This is the lid of the robot's base, 200 a year. Technicians lift it in people's homes to reach battery and fuses, without dismantling the column that stands through it.

Heights are from the floor, y runs backward from the base's middle. The skirt below is 500 × 450 mm with 110 mm corners. Its top edge is 183.9 high at y = 22 and falls evenly at 0.55° toward front and rear. Its lip has six rubber-lined holes for 5 mm ball studs with 2.9 × 9.5 mm thread-forming shanks, at (±237, −32), (±237, 76) and (±90, 212).

The column is 194 × 178 mm with 22 mm corners, centred at y = −110. The torso on it comes down to 260 and goes up to 640; leave at least 25 mm there for fingers. The battery's top is at 197, over x ±140 and y 101 to 205. Expect wiping, crumbs and resting hands, no real load.

A lid in one piece that comes up past the standing column has to be a closed ring that slides along it. I mould it in PC-ABS, with a nominal 3 mm wall, and pull it straight up from the tool.

The top rises from the skirt's edge to a collar that ends at 235, 25 mm under the lowered torso. The collar's opening clears the column by about 0.7 mm all round, which keeps crumbs out and guides the deck as it slides. The lower edge follows the skirt's slope with a 0.5 mm seam.

Six bosses take the ball studs, so the deck snaps on without tools. To pull it off by hand there must be something to grip: its sides lean inward and the seam admits no finger. So each flank has a finger notch in its lower edge, 60 mm long and 18 mm high, centred at y = 22. It takes three fingertips, which reach 8 mm behind its bevelled upper edge. A wall behind it, 1.6 mm thick at its foot, ends 0.5 mm above the skirt's lip and keeps crumbs out. The lip reaches in only to x = ±231, and that limits the notch's depth. The notch is open below and outward, so the deck still comes straight from the tool. The broad rear would drum under a hand, so ribs 1.6 mm thick at their edge cross it both ways. They end at 200, 3 mm above the battery.

The model, in CadQuery:

```python
"""Deck."""

import cadquery as cq
import math

PANEL = 3
SEAM = 0.5
BOSS, BOSS_PILOT = 6.5, 2.3  # for 2.9 thread-forming screws
BASE_HALF = 250
BASE_END = 225
BASE_PART = 22
DECK_Z = 182
DECK_ROWS = [(DECK_Z, 249.5, -225, 225, 110, 0, 1), (193, 247, -223, 222, 109, 0.2, 1), (203, 240, -219, 215, 106, 0.6, 0.8), (210, 226, -215, 200, 100, 0.9, 0.7),
             (214, 196, -212.5, 160, 88, 1, 0.8), (216, 160, -211, 85, 70, 1, 0.8), (218, 126, -210, 14, 48, 1, 0.8), (223, 111, -208, -6, 36, 0.7, 0.8),
             (229, 104, -205, -14, 29, 0.3, 1), (235, 100.5, -202.5, -17.5, 25.5, 0, 1)]  # the collar ends 25 below the lowered torso, so that no finger is caught
DECK_STUDS = [(side * x, y) for side in (1, -1) for x, y in ((237, -32), (237, 76), (90, 212))]
DECK_RIB_XS, DECK_RIB_YS, DECK_RIB_Z, PANEL_RIB = (60, 165), (60, 135), 200, 1.6
NOTCH_L, NOTCH_TOP, NOTCH_X = 60, 201.4, 232.5  # a finger notch in each flank; the wall behind it stands over the skirt's lip, which reaches in to 231
COLUMN_W = 194
LEAST_DRAFT = 0.55
SLIGHT = math.tan(math.radians(LEAST_DRAFT))


def panel(u0, u1, v0, v1, z, r=0):
    """A rectangle between those limits, with round corners."""
    if not r:
        return cq.Wire.makePolygon([(u0, v0, z), (u1, v0, z), (u1, v1, z), (u0, v1, z)], close=True)
    c = r * (1 - math.sqrt(0.5))
    return (
        cq.Workplane("XY", origin=(0, 0, z))
        .moveTo(u0, v0 + r)
        .threePointArc((u0 + c, v0 + c), (u0 + r, v0))
        .lineTo(u1 - r, v0)
        .threePointArc((u1 - c, v0 + c), (u1, v0 + r))
        .lineTo(u1, v1 - r)
        .threePointArc((u1 - c, v1 - c), (u1 - r, v1))
        .lineTo(u0 + r, v1)
        .threePointArc((u0 + c, v1 - c), (u0, v1 - r))
        .close()
        .val()
    )


def posts(plane, spots, d, length):
    """Drafted posts that stand on the plane, d across there."""
    cone = cq.Solid.makeCone(d / 2, d / 2 + length * SLIGHT, length)
    return plane.pushPoints(spots).eachpoint(lambda loc: cone.moved(loc), True)


def pilots(plane, spots, depth):
    """Drafted holes for thread-forming screws, up from the plane."""
    cone = cq.Solid.makeCone(BOSS_PILOT / 2 + 0.05, BOSS_PILOT / 2 + 0.05 - SLIGHT * depth, depth)
    return plane.pushPoints(spots).eachpoint(lambda loc: cone.moved(loc), True)


def eased(rows, step):
    """Rows at even steps on curves that pass through the given ones and never overshoot them."""
    gaps = [math.hypot(b[0] - a[0], max(abs(v - u) for u, v in zip(a[1:4], b[1:4]))) for a, b in zip(rows, rows[1:])]
    rates = [[(v - u) / h for u, v in zip(a, b)] for a, b, h in zip(rows, rows[1:], gaps)]
    slopes = [rates[0], *([2 * p * q / (p + q) if p * q > 0 else 0 for p, q in zip(a, b)] for a, b in zip(rates, rates[1:])), rates[-1]]
    out, count = [], round(sum(gaps) / step) + 1
    for i in range(count):
        s, k = i * sum(gaps) / (count - 1), 0
        while k < len(gaps) - 1 and s > gaps[k]:
            s, k = s - gaps[k], k + 1
        t, h = s / gaps[k], gaps[k]
        out.append([(1 + 2 * t) * (1 - t) ** 2 * a + t * (1 - t) ** 2 * h * p + t * t * (3 - 2 * t) * b + t * t * (t - 1) * h * q for a, b, p, q in zip(rows[k], rows[k + 1], slopes[k], slopes[k + 1])])
    return out


def seam_z(y):
    """Height of the skirt's top edge, which falls from y = 22 toward front and rear."""
    return DECK_Z - SEAM + SLIGHT * (BASE_END + BASE_PART - abs(y - BASE_PART))


def below_seam(rise=0):
    top = [(y, seam_z(y) + rise) for y in (300, BASE_PART, -300)]
    return cq.Workplane("YZ", origin=(-300, 0, 0)).polyline([(-300, 0), (300, 0), *top]).close().extrude(600)


def deck_form(t=0):
    rows = [(z - t * down, half - t * within, front + t * within, rear - t * within, r - t * within) for z, half, front, rear, r, down, within in DECK_ROWS]
    if t:
        rows = [(rows[0][0] - 1, *rows[0][1:]), *rows[1:-1], (rows[-1][0] + 0.5, *rows[-1][1:])]
    return cq.Workplane(obj=cq.Solid.makeLoft([panel(-half, half, front, rear, z, r) for z, half, front, rear, r in eased(rows, 11)]))


def deck_ribs(core):
    runs = [(side * x, side * x, -170 if x > COLUMN_W / 2 + 20 else 20, BASE_END) for x in DECK_RIB_XS for side in (1, -1)] + [(-BASE_HALF, BASE_HALF, y, y) for y in DECK_RIB_YS]
    ends = [(DECK_RIB_Z + rise, PANEL_RIB / 2 + SLIGHT * rise) for rise in (0, 20)]
    ribs = [cq.Solid.makeLoft([panel(x0 - t, x1 + t, y0 - t, y1 + t, z) for z, t in ends], True) for x0, x1, y0, y1 in runs]
    return cq.Workplane().newObject([core.intersect(cq.Workplane(obj=rib)).val() for rib in ribs])


def notch_room(side, t=0):
    """The room for fingers in a flank, which widens downward; with t, the outside of the walls round it, so thick at their foot."""
    ends = [(rise, t + SLIGHT * rise * (1 if t else -1)) for rise in (0, 30)]
    return cq.Workplane(obj=cq.Solid.makeLoft([
        panel(*sorted((side * (NOTCH_X - grow), side * 260)), BASE_PART - NOTCH_L / 2 - grow, BASE_PART + NOTCH_L / 2 + grow, DECK_Z + rise)
        for rise, grow in ends
    ], True))


def below_notch_roof():
    """The notches' roofs follow the deck's wall, and end in a bevelled edge."""
    half = [(260, NOTCH_TOP + 20), (240, NOTCH_TOP), (237, NOTCH_TOP), (231, NOTCH_TOP + 3)]
    points = [(-260, 0), (260, 0), *half, *((-x, z) for x, z in half[::-1])]
    return cq.Workplane("XZ", origin=(0, 99, 0)).polyline(points).close().extrude(198)


under = cq.Workplane("XY", origin=(0, 0, DECK_Z - SEAM))
core = deck_form(PANEL / 2)

deck = deck_form().cut(deck_form(PANEL))
for side in (1, -1):
    deck = deck.union(core.intersect(notch_room(side, PANEL_RIB)))
    deck = deck.cut(notch_room(side).intersect(below_notch_roof()))
deck = deck.cut(below_seam(SEAM))
deck = deck.union(deck_ribs(core))
deck = deck.union(core.intersect(posts(under, DECK_STUDS, BOSS - 0.5, 36)).cut(below_seam()))
deck = deck.cut(pilots(under, DECK_STUDS, 19))

result = deck
```
